Design the housing round the rubber stator of a progressive cavity pump for adhesive. 40 a year. Zero is its lower face, up is positive.

From below comes a nozzle with an M28 x 1 spigot, 12 long, whose shoulder meets your lower face. Above, the inlet housing's face is at 56. It has an M30 x 1 socket, threaded for 10.5 and 13.6 deep. Each joint is sealed by an O-ring of 2 mm cord at the bottom of the socket.

The stator is 22 mm across and its top is at 60. Two 3 mm pegs, 5 long, stand on that top, opposite each other at 8.5 mm radius. The rotor's rod leaves upwards through the middle; its 8 mm head circles by 0.5 mm, and the adhesive flows in round it. Pressure reaches 20 bar at the lower end, and the stator is twisted with up to 3 N m. Users take the pump apart to clean it.

Adhesive and solvent touch this part, so it is turned from 304 bar, 38 mm across and 68 long with its spigot.

The stator lies in a 22 mm bore and stops against a shoulder at 60. Two 3.2 mm holes in that shoulder take its pegs; 3 N m over 17 mm puts 176 N on each. The 12 mm throat leaves 1.5 mm round the circling rod head, which is also the adhesive's way in.

The upper spigot is 12 long in a 13.6 socket, and the lower socket repeats those depths. Both leave 1.6 mm for the 2 mm cord, a squeeze of 20 percent.

For cleaning, two flats 34 mm apart take a spanner over the lowest 18 mm. The wall there is 3 mm over the thread, which the O-ring keeps dry, and 3.5 mm beside the 27 mm O-ring recess. At 20 bar it carries 2 x 27 / (2 x 3.5) = 8 MPa.

The part in build123d (millimetres):

```python
"""Stator housing. Its lower face, the brief's zero, lies at z = -106 here; up is positive in both."""

import math
from functools import cache
from build123d import *

Z = Vector(0, 0, 1)
CUT = Mode.SUBTRACT
SIDES = (-1, 1)
FINE_PITCH = 1


def aim(at, along, across=None):
    """A frame at a point, with its z along a direction."""
    return Plane(origin=at, z_dir=along, x_dir=across).location


def polar(radius, degrees):
    return radius * math.cos(math.radians(degrees)), radius * math.sin(math.radians(degrees))


def ring_of(radius, count, z, start=0):
    return [(*polar(radius, start + 360 * k / count), z) for k in range(count)]


def block(x0, x1, y0, y1, z0, z1, mode=Mode.ADD):
    with Locations(((x0 + x1) / 2, (y0 + y1) / 2, (z0 + z1) / 2)):
        Box(abs(x1 - x0), abs(y1 - y0), abs(z1 - z0), mode=mode)


def boss(points, along, d, length, mode=Mode.ADD):
    with Locations(*[aim(at, along) for at in points]):
        Cylinder(d / 2, length, align=(Align.CENTER, Align.CENTER, Align.MIN), mode=mode)


def bore(points, along, d, depth):
    boss(points, along, d, depth, CUT)


def outline(corners):
    """A face through corners (u, v), or (u, v, radius) where they are rounded."""
    with BuildSketch() as sketch:
        with BuildLine():
            Polyline(*[corner[:2] for corner in corners], close=True)
        make_face()
        for u, v, *radius in corners:
            if radius:
                fillet(sketch.vertices().sort_by_distance((u, v, 0))[0], radius[0])
    return sketch.sketch


def lathe(profile, mode=Mode.ADD, at=Location()):
    """A profile of (diameter, z), revolved about z."""
    revolve(at * Plane.XZ.location * outline([(d / 2, *rest) for d, *rest in profile]), Axis(at), mode=mode)


STATOR_HOUSING_D = 38
STATOR_Z = -106
INLET_Z = -50
NOZZLE_THREAD = 28
STATOR_THREAD = 30
SPIGOT, SOCKET, THREAD_ZS = 12, 13.6, (2, 8.5, 10.5)  # a spigot's thread from and to, a socket's to; the gap takes a 2 mm O-ring
STATOR_D, STATOR_ZS = 22, (STATOR_Z + SPIGOT, INLET_Z + 4)
THROAT_D = 12
PEG_D = 3
PEGS = ring_of(8.5, 2, STATOR_ZS[1], 45)


def spigot(thread, z, up):
    """A fine thread from a shoulder at z: relief, thread, plain nose."""
    root = thread - 1.6
    return [(d, z + up * h) for d, h in ((root, 0), (root, THREAD_ZS[0]), (thread, THREAD_ZS[0]), (thread, THREAD_ZS[1]), (root, THREAD_ZS[1] + 0.8),
        (root, SPIGOT))]


def socket(thread, z, up, deep=SOCKET):
    """A fine thread into a face at z, with its run-out."""
    return [(d, z + up * h) for d, h in ((thread, 0), (thread, THREAD_ZS[2]), (thread - FINE_PITCH, THREAD_ZS[2]), (thread - FINE_PITCH, deep))]


def flats(across, z0, z1):
    for side in SIDES:
        block(-across, across, side * across / 2, side * across, z0, z1, CUT)


@cache
def make_stator_housing():
    with BuildPart() as housing:
        lathe([(STATOR_HOUSING_D - 2, STATOR_Z), (STATOR_HOUSING_D, STATOR_Z + 1), (STATOR_HOUSING_D, INLET_Z), *spigot(STATOR_THREAD, INLET_Z, 1),
               (THROAT_D, INLET_Z + SPIGOT), (THROAT_D, STATOR_ZS[1]),
               (STATOR_D, STATOR_ZS[1]), (STATOR_D, STATOR_Z + SOCKET), *socket(NOZZLE_THREAD, STATOR_Z, 1)[::-1]])
        flats(34, STATOR_Z, STATOR_Z + 18)
        bore(PEGS, Z, PEG_D + 0.2, SPIGOT)  # for the pegs that keep the stator from turning
    return housing.part


result = make_stator_housing()
```
